A coloured strip marks the ankle end of a leg-worn sensor and frames its signal light; 2,000 are wanted each year. It lies in a bed 0.75 mm deep that follows the domed cover, with 0.2 mm of room a side round a four-sided outline whose corners, in mm in the cover's plan, are (0.1,19.4), (12.5,12.4), (17,97.6) and (3.7,90.6), rounded by 5, 2.5, 3 and 5. A lens of 36 × 3.6 mm, centred at (8.8,65.4) and turned −3°, comes up through it, flush with the cover's dome, and the strip must also hide a 5.5 mm tool mark at (7,23) and withstand rubbing by clothes and sweat.

Colour that must survive rubbing is best held in the material, so this is ABS moulded in orange, with no paint to wear through. Making it apart from the cover also saves masking a second colour.

It is 1 mm thick. With 0.05 mm of glue in the 0.75 mm bed, it stands 0.3 mm above the dome. That step makes the edge look intended where a flush joint would show every tolerance, and it keeps the lens, which ends at the dome, out of the rub.

Both faces follow the dome, so the strip lies in its bed without being bent. The outer edge widens upward by 2° to match the bed. The slot leaves 0.2 mm a side round the lens. Below y = 45 the strip is unbroken, and covers the tool mark.

The model, in build123d:

```python
"""Inlay, placed as in the sensor: x and y are those of the cover's plan, and z counts up from the leg."""

import functools
import math
from build123d import *

DRAFT = 2
CORE_DRAFT = 1  # of the slot round the lens
CROWN = [(-122, -43, 0.4, 9.4), (-102, -38.5, -0.6, 11.4), (-84, -33.5, -1.1, 13.2), (-66, -28.5, -2.1, 14.8), (-46, -29.8, -2.6, 16), (-24, -34, -2.6, 16.6),
         (0, -34.4, -2.4, 16.7), (25, -31, -0.6, 16.2), (50, -25.5, 3.9, 15), (75, -19, 6.9, 13.1), (100, -14, 5.9, 10), (124, -11, 1.9, 5.8)]
CROWN_ROLL = [(-2, 0), (7, 0.98), (26, 1.17), (80, 0.87)]  # control points of its section: from the left edge, share of the rise
FIT = 0.2  # a side, round the strip in its bed and round the lens
INLAY = [(0.1, 19.4), (12.5, 12.4), (17, 97.6), (3.7, 90.6)]  # corners
INLAY_R = (5, 2.5, 3, 5)
INLAY_T, INLAY_PROUD = 1, 0.3
WINDOW_AT, WINDOW_TURN = (8.8, 65.4), -3
WINDOW_L, WINDOW_W = 36, 3.6
PAD_T = 2  # the sensor's soft pad, whose leg side is z = 0
PLATE_T = 2.2  # the back plate on that pad
BASE_Z = PAD_T + PLATE_T
TONGUE_H = 4.5
TONGUE_Z = BASE_Z + TONGUE_H
CORD_FITTED = 1
LEDGE_Z = TONGUE_Z + CORD_FITTED  # top of the cover's upright rim, from which the heights in CROWN count
UNDER_ROOF, OVER_ROOF = LEDGE_Z + 5, LEDGE_Z + 19


def slope(degrees):
    return math.tan(math.radians(degrees))


def spot(x, y, turn=0, z=0):
    return Location((x, y, z), (0, 0, turn))


WINDOW = spot(*WINDOW_AT, WINDOW_TURN)


@functools.cache
def crown(depth=0.0):
    """The top surface, or one that lies depth under it."""
    if not depth:
        sections = [Edge.make_bezier(*[(x + a, y, LEDGE_Z + low + (high - low) * share) for a, share in CROWN_ROLL]) for y, x, low, high in CROWN]
        return Shell.make_loft([Wire([section]) for section in sections]).face()
    top = crown()
    down = math.copysign(1, top.normal_at(0.5, 0.5).Z) * depth
    rows = [[top.position_at(i / 10, j / 24) - top.normal_at(i / 10, j / 24) * down for i in range(11)] for j in range(25)]
    return Face.make_surface_from_array_of_points(rows, tol=0.01)


@functools.cache
def under_crown(depth=0.0):
    return Solid.extrude(crown(depth), (0, 0, -40))


def oval(place, length, width, z0, z1, draft=CORE_DRAFT):
    """A round-ended prism along the place's y, drafted from z0 toward z1."""
    with BuildPart() as prism:
        with BuildSketch(Plane.XY.offset(z0)):
            SlotOverall(length, width, rotation=90)
        extrude(amount=z1 - z0, taper=draft)
    return prism.part.moved(place)


def inlay_prism(grow):
    """The inlay's outline as a prism through the crown, wider toward the top."""
    with BuildPart() as prism:
        with BuildSketch(Plane.XY.offset(UNDER_ROOF)) as plan:
            Polygon(*INLAY, align=None)
            for corner, radius in zip(INLAY, INLAY_R):
                fillet(plan.vertices().sort_by_distance((*corner, 0))[0], radius)
            offset(amount=grow - 7 * slope(DRAFT))
        extrude(amount=OVER_ROOF - UNDER_ROOF, taper=-DRAFT)
    return prism.part


def window_prism(grow):
    """The window's outline as a prism through the crown, narrower toward the top."""
    more = 2 * (grow + 7 * slope(CORE_DRAFT))
    return oval(WINDOW, WINDOW_L + more, WINDOW_W + more, UNDER_ROOF, OVER_ROOF)


with BuildPart() as inlay:
    add(inlay_prism(0))
    add(under_crown(-INLAY_PROUD), mode=Mode.INTERSECT)
    add(under_crown(INLAY_T - INLAY_PROUD), mode=Mode.SUBTRACT)
    add(window_prism(FIT), mode=Mode.SUBTRACT)

result = inlay.part
```
